Design the conductor that takes 35 A from a deck's current collector to its fuse stud, one per deck, 480 a year.

Positions are from the shaft's axis and the top of the collector spring. The spring's root is flat, 98 mm wide, and reaches from 34 to 52 mm in front. Two M5 screws hold the joint, 42 mm to either side and 43 mm in front. The fuse stud is M6 and points backward. It is 31 mm left of the middle and 28.3 mm down, and its nut offers a contact face 184.8 mm in front.

In between lies the coil. Brushes sweep round it and their boxes hang lower than the spring, but at the front they stop 22 mm short of the middle on either side. Only that corridor is free. Nothing moves against the conductor, and cooling is by still air inside the cabinet, in a 40 °C room.

Two flat joints at right angles, with a narrow corridor between them, suit a strip bent once. It is copper, 1.5 mm thick, laser cut and bent, then tinned for the bolted joints.

The rear end is a crossbar, 98 × 18 mm, which covers the spring's root and takes both screws, so current enters from both arms of the collector. From its middle a strip 14 mm wide runs forward through the corridor, 15 mm clear of the brush boxes on each side. It then turns down in front of the coil.

The stud is 31 mm off the middle. The lower end therefore has a flag 18 mm high that reaches sideways to it. This keeps the offset away from the brushes. The flag's front face lies flat on the stud's nut.

In the 14 mm strip the current density is 35/21 = 1.7 A/mm². The holes are 5.5 and 6.6 mm, the usual clearance for M5 and M6.

The part in CadQuery (millimetres):

```python
"""Output strap. From the collector spring, over the unwound gap, to the brush stud."""

import cadquery as cq

CLEAR = {3: 3.4, 4: 4.5, 5: 5.5, 6: 6.6, 8: 9, 10: 11, 12: 13}
HEXAGON = {4: (7, 2.8, 3.2), 5: (8, 3.5, 4.7), 6: (10, 4, 5.2), 8: (13, 5.3, 6.8), 10: (16, 6.4, 8.4), 12: (18, 7.5, 10.8)}  # flats, head, nut
PAD_T = 3
SEAT_Z = 18.5
CORE_H = 45
WIRE = (2.24, 4.5)
FORM_FLOOR = 4
TRACK_RISE = WIRE[1] + 1
COIL_H = CORE_H + 2 * (FORM_FLOOR + TRACK_RISE + WIRE[1])
COIL_Z = SEAT_Z + PAD_T + COIL_H / 2
LAYERS_Z = COIL_Z + CORE_H / 2 + FORM_FLOOR + 2 * WIRE[1]
CLAMP_T = 16
CLAMP_BOSS = (152, 9)
CUSHION_T, CUSHION_SQUEEZE = 8, 1.2  # the rubber ring on the coil: its thickness, and how far it is squeezed
BASE_TOP = LAYERS_Z + CUSHION_T - CUSHION_SQUEEZE - CLAMP_BOSS[1]
STRAP_BUSH_L = CLAMP_T + 0.2
WIPER_Z = BASE_TOP + STRAP_BUSH_L
BOARD_Y = -190
STUD_Z = 80
LEAD_Y = BOARD_Y + HEXAGON[6][2]  # lugs and strap bear on the stud's own nut, so that no contact is pressed through the laminate
STUD_X = {"tap": -170, "line": -120, "common": -70, "brush": -31}
CONTACT_X = 42
WIPER_T = 0.8
WIPER_ARM = 14
WIPER_ROOT = 18
WIPER_ROOT_Y = -43
STRAP_T, STRAP_W = 1.5, 14

x, z, w = STUD_X["brush"], STUD_Z - WIPER_Z - WIPER_T, WIPER_ROOT / 2

# bent strip
strip = (
    cq.Workplane("YZ")
    .polyline([
        (WIPER_ROOT_Y, STRAP_T),
        (LEAD_Y, STRAP_T),
        (LEAD_Y, z - w),
        (LEAD_Y + STRAP_T, z - w),
        (LEAD_Y + STRAP_T, 0),
        (WIPER_ROOT_Y, 0),
    ])
    .close()
    .extrude(STRAP_W / 2, both=True)
    .edges(cq.selectors.NearestToPointSelector((0, LEAD_Y + STRAP_T, 0)))
    .fillet(STRAP_T)
    .edges("|X and <Y and >Z")
    .fillet(2 * STRAP_T)
)

# lug on the brush stud
lug = (
    cq.Workplane("XZ", origin=(0, LEAD_Y, z))
    .moveTo((x - w) / 2, 0)
    .rect(w - x, 2 * w)
    .moveTo(x, 0)
    .circle(CLEAR[6] / 2)
    .extrude(-STRAP_T)
    .edges("|Y and <X")
    .fillet(2)
)

# root on the collector spring
root = (
    cq.Workplane("XY", origin=(0, WIPER_ROOT_Y, 0))
    .rect(2 * CONTACT_X + WIPER_ARM, WIPER_ROOT)
    .extrude(STRAP_T)
    .edges("|Z")
    .fillet(2)
    .faces(">Z")
    .workplane(origin=(0, WIPER_ROOT_Y, 0))
    .pushPoints([(-CONTACT_X, 0), (CONTACT_X, 0)])
    .hole(CLEAR[5])
)

result = strip.union(lug).union(root)
```
